- Job: the lower moving arm of a 210 kg robot, between shoulder and elbow. Light and stiff.
- Datum: shoulder axis; depth w counts outward from the shoulder carrier's face.
- Shoulder carrier: 310 mm across, with 18 M16 screws coming through it on a 270 mm circle, in six groups of three. A 10 mm dowel stands out 12 mm from it, 135 mm from the axis toward the elbow.
- Elbow carrier: 1,250 mm along, w = 34, 240 mm across; 15 M12 on 160 mm and 12 M10 on 204 mm, screwed from outside. A 10 mm dowel stands out 12 mm from it, 95 mm from its axis toward the shoulder.
- Counterbalance rod end: 35 mm behind and 197 mm above the datum, w = 90; 54 mm wide, 30 mm pin, 29 kN.
- Polyurethane stops, 40 mm round, end up with their centres 43 mm to either side of its centre line: 262 mm from the shoulder axis, w −60 to −24, 87 kN; and 192 mm short of the elbow axis, w −16 to 20, 86 kN.
- Elbow load: 5 kN down and 4.3 kN m.
- A 48 mm cable conduit must pass from shoulder to elbow, protected.
- Two holders for a 70 mm hose on the outer face: 170 mm along, 40 mm below the datum, w = 207; and 1,050 mm along, 10 mm below, w = 163. Each has two M6 screws, 112 mm apart across the arm.
- Wood dust; 1,500 a year.

A closed hollow box is stiff in bending and twist, and the conduit can run inside it. Sand casting in A356 with cores gives that in one piece, with both seats, the rod lugs and the stops.

Walls are 17 mm. At 700 mm from the shoulder the section is about 296 x 164 mm. The moment there is 4.3 + 5 × 0.55 = 7 kN m, or about 7 MPa. Strength is ample; the depth buys stiffness.

The conduit enters under an arch at the shoulder and leaves in an open recess at the elbow. That recess also lets a wrench reach the 27 elbow screws.

Their heads can't bear on the bare casting. A class 10.9 M12, set to 55 kN, presses on 111 mm² of A356 with about 500 MPa, some twice the alloy's tensile strength; the seats would sink and the screws slacken. Washers for M12 are 24 mm across and would overlap, as these screws stand 23.6 mm apart. So a loose ring of quenched and tempered C45 steel, 5 mm thick, 226 mm outside and 124 mm inside, lies on the milled floor under all 27 heads, drilled like the floor. It spreads an M12's load to a circle about 24 mm across, or 300 mm² without the hole: about 180 MPa, under three quarters of the alloy's tensile strength. The ring adds 1 kg. The screws are 55 mm long: 5 mm in the ring, 30 mm in the casting and 20 mm in the carrier.

The stops are the hard case. The shoulder lug is 40 mm thick and 76 mm long, with haunches that spread into the wall. At 87 kN and a 16 mm lever its neck sees about 60 MPa in plain bending. The elbow lug is 38 mm thick and only 65 mm long: at 86 kN and a 17 mm lever its neck sees about 80 MPa. Local peaks must be tested on both.

Only seats, bores and pads are milled.

The part in build123d (millimetres):

```python
"""Link arm, lying level: x runs from the shoulder axis to the elbow, z is up, and the brief's depth w is -150 - y."""

import math
from bisect import bisect
from itertools import accumulate
from typing import NamedTuple
from build123d import *

CUT = Mode.SUBTRACT
CENTRE = ((0, 0),)
STOCK = 3  # on cast faces that are machined
PITCH = {3: 0.5, 4: 0.7, 5: 0.8, 6: 1, 8: 1.25, 10: 1.5, 12: 1.75, 16: 2, 20: 2.5, 24: 3}
CLEARANCE = {3: 3.4, 4: 4.5, 5: 5.5, 6: 6.6, 8: 9, 10: 11, 12: 13.5, 16: 17.5, 20: 22}
COUNTERBORE = {5: 10, 6: 11.5, 8: 15, 10: 18, 12: 20, 16: 26}
CLINCH_NUTS = {4: (5.4, 7.9, 2), 5: (6.4, 8.7, 2), 6: (8.75, 11.05, 4)}  # shank, body, height
DRILL_POINT = math.tan(math.radians(20)) / 2  # length of a 140 degree point, in diameters


def spot(axis, u, v, w):
    """The point at w along an axis; u and v are the other two coordinates, in the order x, y, z."""
    return Vector({"X": (w, u, v), "Y": (u, w, v), "Z": (u, v, w)}[axis])


def polar(r, angle, at=(0, 0)):
    return at[0] + r * math.cos(math.radians(angle)), at[1] + r * math.sin(math.radians(angle))


def circle_of(d, count, start=0, at=(0, 0)):
    return [polar(d / 2, start + 360 * k / count, at) for k in range(count)]


def groups_of(d, groups, count, step, start=0):
    """Holes on a circle in evenly spaced groups, step degrees apart within each."""
    return [polar(d / 2, start + 360 * g / groups + step * (k - (count - 1) / 2)) for g in range(groups) for k in range(count)]


def oblong(u0, u1, v0, v1, r=0):
    return [(u0, v0, r), (u1, v0, r), (u1, v1, r), (u0, v1, r)]


def sides(outline):
    """An outline of corners (u, v) or (u, v, radius) as lines (start, end) and arcs (start, middle, end)."""
    turns = []
    for before, corner, after in zip(outline[-1:] + outline[:-1], outline, outline[1:] + outline[:1]):
        p, r = Vector(corner[:2]), corner[2] if len(corner) > 2 else 0
        a, b = ((Vector(q[:2]) - p).normalized() for q in (before, after))
        half = math.radians(a.get_angle(b)) / 2
        turns.append([p + a * (r / math.tan(half)), p + (a + b).normalized() * (r / math.sin(half) - r), p + b * (r / math.tan(half))] if r else [p])
    runs = [run for turn, following in zip(turns, turns[1:] + turns[:1]) for run in (turn, [turn[-1], following[0]])]
    return [[(p.X, p.Y) for p in run] for run in runs if (run[0] - run[-1]).length > 1e-6]


def sketch(outline, place):
    edges = [(Edge.make_line if len(run) == 2 else Edge.make_three_point_arc)(*(place(*p) for p in run)) for run in sides(list(outline))]
    return Face(Wire(edges))


def prism(axis, outline, w0, w1, mode=Mode.ADD, edge=0):
    """An outline extruded along an axis from w0 to w1; edge rounds both rims."""
    way = spot(axis, 0, 0, 1)
    solid = extrude(sketch(outline, lambda u, v: spot(axis, u, v, w0)), w1 - w0, dir=way, mode=Mode.PRIVATE).solid()
    if edge:
        rims = solid.edges().group_by(Axis((0, 0, 0), way))
        solid = solid.fillet(edge, rims[0] + rims[-1])
    return add(solid, mode=mode)


def turned(axis, profile, at=(0, 0), mode=Mode.ADD):
    """A profile of (radius, w) revolved about an axis."""
    section = sketch(profile, lambda r, w: spot(axis, at[0], at[1] - r, w))
    return revolve(section, Axis(spot(axis, *at, 0), spot(axis, 0, 0, 1)), mode=mode)


def rods(axis, points, d, w0, w1, mode=Mode.ADD):
    return add([Solid.make_cylinder(d / 2, abs(w1 - w0), Plane(spot(axis, *p, min(w0, w1)), z_dir=spot(axis, 0, 0, 1))) for p in points], mode=mode)


def bosses(axis, points, d, foot, top, frame=Location(), draft=3):
    """Cast bosses, d across at the top and wider at the foot."""
    high = abs(top - foot)
    wide = d / 2 + high * math.tan(math.radians(draft))
    add([frame * Solid.make_cone(wide, d / 2, high, Plane(spot(axis, *p, foot), z_dir=spot(axis, 0, 0, top - foot))) for p in points])


def frame_at(origin, z, x):
    return Plane(origin, x_dir=x, z_dir=z).location


def revolved(feature, profile):
    """Copies of a profile (radius, w) turned about each of a feature's centres."""
    axis = feature.axis
    solid = Solid.revolve(sketch(profile, lambda r, w: spot(axis, r, 0, w)), 360, Axis((0, 0, 0), spot(axis, 0, 0, 1)))
    return [feature.frame * Pos(spot(axis, *p, 0)) * solid for p in feature.at]


class Seat(NamedTuple):
    """A round bore, spot face or ring face, cut from top to floor. A seat with a lead-in chamfer is a fit."""
    axis: str
    at: list
    d: float
    top: float
    floor: float
    inner: float = 0  # nothing is cut inside this diameter
    lead: float = 0
    frame: Location = Location()
    in_line: bool = False  # a fit behind another one, out of the chamfer mill's reach

    @property
    def fits(self):
        return bool(self.lead or self.in_line)

    def solids(self):
        r, up = self.d / 2, math.copysign(1, self.top - self.floor)
        mouth = [(r, self.top - up * self.lead), (r + self.lead + 0.2, self.top + up * 0.2)] if self.lead else [(r, self.top)]
        return revolved(self, [(self.inner / 2, self.floor), (r, self.floor), *mouth, (self.inner / 2, mouth[-1][1])])


class Pocket(NamedTuple):
    """A milled pocket or flat."""
    axis: str
    outline: list
    top: float
    floor: float
    frame: Location = Location()

    def solids(self):
        floor = sketch(self.outline, lambda u, v: spot(self.axis, u, v, self.floor))
        return [self.frame * Solid.extrude(floor, spot(self.axis, 0, 0, self.top - self.floor))]


class Holes(NamedTuple):
    """Drilled holes, at full diameter from top to floor; tapped or reamed if so marked."""
    axis: str
    at: list
    d: float
    top: float
    floor: float
    tapped: bool = False
    reamed: bool = False
    frame: Location = Location()
    fine: float = 0  # the pitch of a fine thread

    @property
    def pitch(self):
        return self.fine or PITCH[self.d]

    @property
    def drill(self):
        return self.d - self.pitch if self.tapped else self.d - 0.25 * self.reamed

    @property
    def tip(self):
        """The length of the drill's point; the largest drills are flat."""
        return self.drill * DRILL_POINT if self.drill <= 25 else 0

    @property
    def run_out(self):
        """How much deeper than the tap or reamer the drill goes."""
        return 2 * self.pitch if self.tapped else 1.0 * self.reamed

    def solids(self):
        down = math.copysign(1, self.floor - self.top)
        end = self.floor + down * self.run_out
        pilot = [(self.drill / 2, self.floor), (self.drill / 2, end)] if self.run_out else []
        return revolved(self, [(0, self.top), (self.d / 2, self.top), (self.d / 2, self.floor), *pilot, (0, end + down * self.tip)])


class Screws(NamedTuple):
    """A set of screws whose heads bear at head, and whose threads begin at face."""
    axis: str
    at: list
    d: int
    length: int
    head: float
    face: float
    standard: str = "ISO4762"
    frame: Location = Location()

    @property
    def down(self):
        return math.copysign(1, self.face - self.head)

    @property
    def holes(self):
        return Holes(self.axis, self.at, CLEARANCE[self.d], self.head, self.face + self.down * 0.5, frame=self.frame)

    @property
    def taps(self):
        return Holes(self.axis, self.at, self.d, self.face, self.head + self.down * (self.length + 2 * PITCH[self.d]), tapped=True, frame=self.frame)

    def counterbores(self, top):
        return Seat(self.axis, self.at, COUNTERBORE[self.d], top, self.head, frame=self.frame)

    def nut_holes(self, thick):
        """The holes for self-clinching nuts in a sheet."""
        return Holes(self.axis, self.at, CLINCH_NUTS[self.d][0], self.face, self.face + self.down * (thick + 0.5), frame=self.frame)

    def nut_places(self, thick):
        return self._replace(head=self.face + self.down * thick).places()

    def places(self):
        return [self.frame * Plane(spot(self.axis, *p, self.head), z_dir=spot(self.axis, 0, 0, -self.down)).location for p in self.at]


def on(frame, feature):
    """A feature of one piece, as it lies in the piece that carries it."""
    return feature._replace(frame=frame * feature.frame)


def machine(*features):
    if features:
        add([solid for feature in features for solid in feature.solids()], mode=CUT, clean=False)


def cross_section(x, y0, y1, z0, z1, n0, n1, parting):
    """The outline across x. n0 and n1: how full the halves toward y0 and y1 are (2 an ellipse, 6 nearly square); both lean in from the parting."""
    z, half, edges = (z0 + z1) / 2, (z1 - z0) / 2, []
    for high, power in ((y0 - parting, n0), (y1 - parting, n1)):
        lean = math.tan(math.radians(2)) * abs(high)
        turns = [k * math.pi / 400 for k in range(401)]
        rise = [math.sin(t) ** (2 / power) if 0 < k < 400 else 0 for k, t in enumerate(turns)]
        fine = [Vector(x, parting + high * r, z + (half - lean * r) * math.copysign(abs(math.cos(t)) ** (2 / power), math.cos(t))) for t, r in zip(turns, rise)]
        run = [0, *accumulate((b - a).length for a, b in zip(fine, fine[1:]))]
        marks = [(bisect(run, s := run[-1] * k / 16) - 1, s) for k in range(1, 16)]
        points = [fine[0], *(fine[i] + (fine[i + 1] - fine[i]) * ((s - run[i]) / (run[i + 1] - run[i])) for i, s in marks), fine[-1]]
        ways = [Vector(0, way * high, -lean).normalized() * (run[-1] / 16) for way in (1, -1)]
        edges.append(Edge.make_spline(points, ways, parameters=list(range(17)), scale=False))
    return Wire(edges)


def evened(rows, count):
    """Rows at even steps, on curves that pass through the given ones and never overshoot them."""
    steps = [math.hypot(b[0] - a[0], max(abs(v - u) for u, v in zip(a[1:5], b[1:5]))) for a, b in zip(rows, rows[1:])]
    rates = [[(v - u) / h for u, v in zip(a, b)] for a, b, h in zip(rows, rows[1:], steps)]
    slopes = [rates[0], *([2 * p * q / (p + q) if p * q > 0 else 0 for p, q in zip(a, b)] for a, b in zip(rates, rates[1:])), rates[-1]]
    out = []
    for i in range(count):
        s, k = i * sum(steps) / (count - 1), 0
        while k < len(steps) - 1 and s > steps[k]:
            s, k = s - steps[k], k + 1
        t, h = s / steps[k], steps[k]
        out.append([(1 + 2 * t) * (1 - t) ** 2 * a + t * (1 - t) ** 2 * h * p + t * t * (3 - 2 * t) * b + t * t * (t - 1) * h * q
                    for a, b, p, q in zip(rows[k], rows[k + 1], slopes[k], slopes[k + 1])])
    return out


def barrel(row, y0_at_tip):
    """Rows that close a body round a joint's axis, which runs along y through the middle of its last row."""
    x, y0, y1, z0, z1, n0, n1 = row
    return [(x + z1 * math.sin(a), y0 + (y0_at_tip - y0) * math.sin(a), y1, z0 * math.cos(a), z1 * math.cos(a), n0, n1) for a in map(math.radians, range(7, 85, 7))]


def sculpted(rows, parting, count=16):
    """A smooth solid along x through rows (x, y0, y1, z0, z1, n0, n1), widest at y = parting."""
    return Solid.make_loft([cross_section(*row, parting) for row in evened(rows, count)])


LINK_LENGTH = 1250
X, Y, Z = Vector(1, 0, 0), Vector(0, 1, 0), Vector(0, 0, 1)


class Reducer(NamedTuple):
    flange: float
    pilot: float
    depth: float  # of the body behind the seat
    neck: tuple  # diameter, height
    carrier: float
    face: float  # of the carrier
    input: float
    case_screws: Screws
    carrier_screws: list
    dowel: tuple

    @property
    def room(self):
        return self.pilot - 2 * STOCK

    def seat(self):
        """What the housing needs for the case."""
        return [Seat("Z", CENTRE, self.pilot, 0, -PILOT_LENGTH - 1, self.pilot - 42, lead=1), self.case_screws.taps]

    def recess(self, deep):
        return Seat("Z", CENTRE, self.carrier, self.face - deep, self.face, lead=1)

    def dowel_hole(self, deep):
        return Holes("Z", [self.dowel], DOWEL[0], self.face, self.face + deep, reamed=True)

    def dowel_slot(self, deep):
        """It points to the axis: the pilot centres the carrier, and the dowel only clocks it."""
        r, at = DOWEL[0] / 2, Vector(self.dowel)
        return Pocket("Z", oblong(-r - 1, r + 1, -r, r, r), self.face, self.face + deep, frame_at(at, Z, at))

    def dowel_place(self):
        return Pos(*self.dowel, self.face - DOWEL[1] / 2)


PILOT_LENGTH, DOWEL = 12, (10, 24)
A1_GROUPS, A1_STEP = [(18.5, 4), (90, 3), (161.5, 4), (270, 7)], 13  # middle angle and count of each group of the A1 carrier's screws
A1_CIRCLE = [at for middle, count in A1_GROUPS for at in groups_of(270, 1, count, A1_STEP, middle)]
A1_REDUCER = Reducer(420, 350, 60, (350, 50), 310, 60, 45, Screws("Z", circle_of(388, 24, 7.5), 12, 50, 30, 0), [Screws("Z", A1_CIRCLE, 16, 65, 100, 60)], polar(135, -25))
A2_REDUCER = A1_REDUCER._replace(carrier_screws=[Screws("Z", groups_of(270, 6, 3, 13, 30), 16, 150, -60, 60)], dowel=(135, 0))
A3_REDUCER = Reducer(325, 270, 50, (270, 41), 240, 50, 45, Screws("Z", circle_of(300, 24, 7.5), 10, 45, 25, 0),
                     [Screws("Z", groups_of(160, 3, 5, 17), 12, 55, 85, 50), Screws("Z", groups_of(204, 3, 4, 17), 10, 55, 85, 50)], (-95, 0))
A2_SEAT_Y = -90
A3_SEAT_Y = -134
A2_OUTPUT = frame_at((0, A2_SEAT_Y, 0), -Y, X)
A3_SEAT = frame_at((0, A3_SEAT_Y, 0), -Y, X)
A3_OUTPUT = Pos(LINK_LENGTH, 0, 0) * A3_SEAT
HOSE = 70
CONDUIT = 48
A1_CONDUIT = 58  # corrugated PA12 for robots, bore 52
HOLDER_HEIGHT = {HOSE: 50, CONDUIT: 36, A1_CONDUIT: 44}
HOLDER_SCREWS = {d: Screws("Z", [(0, -d / 2 - 21), (0, d / 2 + 21)], 6, 20, 10, 0) for d in HOLDER_HEIGHT}
BUFFER = (40, 36)


def holder_seat(d, top=STOCK + 1):
    """The spot face and threads under a conduit holder."""
    return [Pocket("Z", oblong(-26, 26, -d / 2 - 40, d / 2 + 40, 10), top, 0), HOLDER_SCREWS[d].taps]


def holder_pad(frame, d, deep):
    with BuildPart() as pad:
        extrude(sketch(oblong(-20, 20, -d / 2 - 33, d / 2 + 33, 10), lambda x, y: Vector(x, y, STOCK)), deep + STOCK, dir=-Z)
    add(frame * pad.part)


BALANCER_Y = -240
A2_BUFFER_RADIUS = 262
ROD_EYE = (-35, 197)  # on the link arm
EYE_BORE, LUG_OUTSIDE, LUG_INSIDE, LUG_GAP = 30, -322, -168, 56
EYE_PIN_AT = frame_at((ROD_EYE[0], LUG_OUTSIDE + 12, ROD_EYE[1]), -Y, X)
EYE_PIN_SCREWS = Screws("Z", circle_of(45, 2), 5, 16, 5, 0)
LINK_PARTING, LINK_WALL, HUB_BACK = -225, 17, -195
LINK_ROWS = [(-25, -340, -160, -196, 186, 3.8, 7), (150, -354, -160, -196, 176, 4.2, 8), (400, -350, -165, -184, 152, 4.8, 8), (700, -338, -174, -154, 142, 5, 8),
             (1000, -316, -184, -136, 140, 5, 8), (1140, -296, -188, -143, 145, 5, 7), (LINK_LENGTH, -276, -188, -152, 152, 5, 6)]
LINK_HUB = [(0, -154), (100, -154), (104, -142), (172, -142), (186, -160, 10), (189, -203, 12), (163, -217, 10), (158, -262, 16), (0, -266)]
LINK_ARCH = [(-60, -230), (0, -200, 60), (85, -30, 150), (20, 125, 60), (-60, 140)]
LINK_LUG = [(-102, 160, 30), (-72, 266, 46), (170, 172, 400), (400, 128), (380, 90), (40, 100)]
ELBOW_RECESS, ELBOW_FLOOR = 236, -214  # a loose steel ring, 226 x 124 x 5, lies on the floor under the screws' heads
LINK_CORE_HOLES = [(395, -37), (812, 8)]
LINK_HOSE_HOLDERS = [frame_at((x, y, z), -Y, X) for x, y, z in ((170, -357, -40), (1050, -313, -10))]
LINK_PADS, LINK_PAD_Y = [(505, -85), (665, -80)], -350
A2_STOP_LUG, A3_STOP_LUG = (40, (40, 36), A2_SEAT_Y - 12, -170, 100), (38, (40, 25), A3_SEAT_Y - 10, -194, 80)
HAUNCH_GAP = 4  # a lug's haunches pass over the buffers
EYE_SEATS = [Seat("Y", [ROD_EYE], EYE_BORE, LUG_OUTSIDE + 12, BALANCER_Y - LUG_GAP / 2 + 1, lead=1),
             Seat("Y", [ROD_EYE], EYE_BORE, BALANCER_Y + LUG_GAP / 2 - 1, LUG_INSIDE + 16, in_line=True)]
LINK_CUTS = [
    on(A2_OUTPUT, Seat("Z", CENTRE, 356, 51, 55, 290)), on(A2_OUTPUT, A2_REDUCER.recess(5)._replace(inner=280)), on(A2_OUTPUT, Seat("Z", CENTRE, 308, 51, 60, 200)),
    on(A2_OUTPUT, A2_REDUCER.carrier_screws[0].taps), on(A2_OUTPUT, A2_REDUCER.dowel_slot(13)),
    on(A3_OUTPUT, Seat("Z", CENTRE, 276, 41, 45, 220)), on(A3_OUTPUT, A3_REDUCER.recess(5)._replace(inner=210)), on(A3_OUTPUT, Seat("Z", CENTRE, 238, 41, 50)),
    on(A3_OUTPUT, A3_REDUCER.dowel_slot(13)),
    Seat("Y", [(LINK_LENGTH, 0)], ELBOW_RECESS - 8, ELBOW_FLOOR - STOCK - 1, ELBOW_FLOOR), Seat("Y", [(LINK_LENGTH, 0)], 120, ELBOW_FLOOR, ELBOW_FLOOR + 8),
    *(on(A3_OUTPUT, screws.holes) for screws in A3_REDUCER.carrier_screws),
    Seat("Y", [ROD_EYE], 62, LUG_OUTSIDE - 1, LUG_OUTSIDE + 12), on(EYE_PIN_AT, EYE_PIN_SCREWS.taps),
    *(on(place, cut) for place in LINK_HOSE_HOLDERS for cut in holder_seat(HOSE)),
    Holes("Y", LINK_PADS, 10, LINK_PAD_Y, LINK_PAD_Y + 14, tapped=True),
]
A3_BUFFER_RADIUS = 192


def stop_lug(x, seat, wide, reach, tip, foot, spread):
    """A lug with two haunches, which spread a buffer's push into the wall."""
    side = [(foot, spread), (seat - BUFFER[1] - HAUNCH_GAP, wide / 2 + 1.5, 10), (tip, wide / 2, 5)]
    prism("X", side + [(y, -z, *rest) for y, z, *rest in side[::-1]], x - reach[0], x + reach[1], edge=4)


def link_arm_body():
    with BuildPart() as link:
        add(sculpted(LINK_ROWS + barrel(LINK_ROWS[-1], -256), LINK_PARTING, 44))
        prism("Y", LINK_ARCH, -400, -240, CUT)
        turned("Y", LINK_HUB)
        prism("Y", LINK_LUG, LUG_OUTSIDE, LUG_INSIDE, edge=12)
        bosses("Y", [(LINK_LENGTH, 0)], 264, -205, A3_SEAT_Y - 42)
        stop_lug(A2_BUFFER_RADIUS, A2_SEAT_Y, *A2_STOP_LUG)
        stop_lug(LINK_LENGTH - A3_BUFFER_RADIUS, A3_SEAT_Y, *A3_STOP_LUG)
        for place in LINK_HOSE_HOLDERS:
            holder_pad(place, HOSE, 16)
        bosses("Y", LINK_PADS, 34, LINK_PAD_Y + 30, LINK_PAD_Y)
    return link.part


def link_arm_cores():
    rows = [(x, y0 + LINK_WALL, y1 - LINK_WALL, z0 + LINK_WALL, z1 - LINK_WALL, n0, n1) for x, y0, y1, z0, z1, n0, n1 in LINK_ROWS]
    with BuildPart() as room:
        add(sculpted([*rows[:-1], (1165, *rows[-2][1:])], LINK_PARTING))
        prism("Y", [(-60, -230), (16, -230), (106, -30, 170), (44, 150, 60), (64, 230), (-60, 230)], -400, -100, CUT)
        rods("Y", CENTRE, 330, HUB_BACK, -100, CUT)
        rods("Y", [(LINK_LENGTH, 0)], ELBOW_RECESS + 2 * LINK_WALL + 4, -400, -100, CUT)
        prism("X", oblong(-326, -270, -85, 60, 26), -40, 160)  # mouth of the conduit
        turned("Y", [(0, HUB_BACK + 22), (96, HUB_BACK + 22, 8), (108, HUB_BACK - 1, 6), (140, HUB_BACK - 1, 10), (140, -247, 10), (0, -247)])
        prism("X", oblong(-276, -219, -70, 70, 22), 1080, LINK_LENGTH - 60)
        turned("Y", [(0, ELBOW_FLOOR - STOCK), (ELBOW_RECESS / 2, ELBOW_FLOOR - STOCK, 3), (ELBOW_RECESS / 2 + 10, -340), (0, -340)], (LINK_LENGTH, 0))
        rods("Y", LINK_CORE_HOLES, 46, -230, -120)
        rods("Y", [(577, -30)], 50, -380, -280)
    with BuildPart() as slot:
        gap = BALANCER_Y - LUG_GAP / 2, BALANCER_Y + LUG_GAP / 2
        prism("Y", [(-150, 105), (-28, 152, 40), (20, 170, 40), (420, 330), (-150, 330)], *gap)
    return [room.part, slot.part]


body = link_arm_body()
cores = link_arm_cores()
cuts = LINK_CUTS + EYE_SEATS

with BuildPart() as piece:
    add(body)
    for core in cores:
        add(core, mode=CUT, clean=False)
    machine(*cuts)

result = piece.part
```
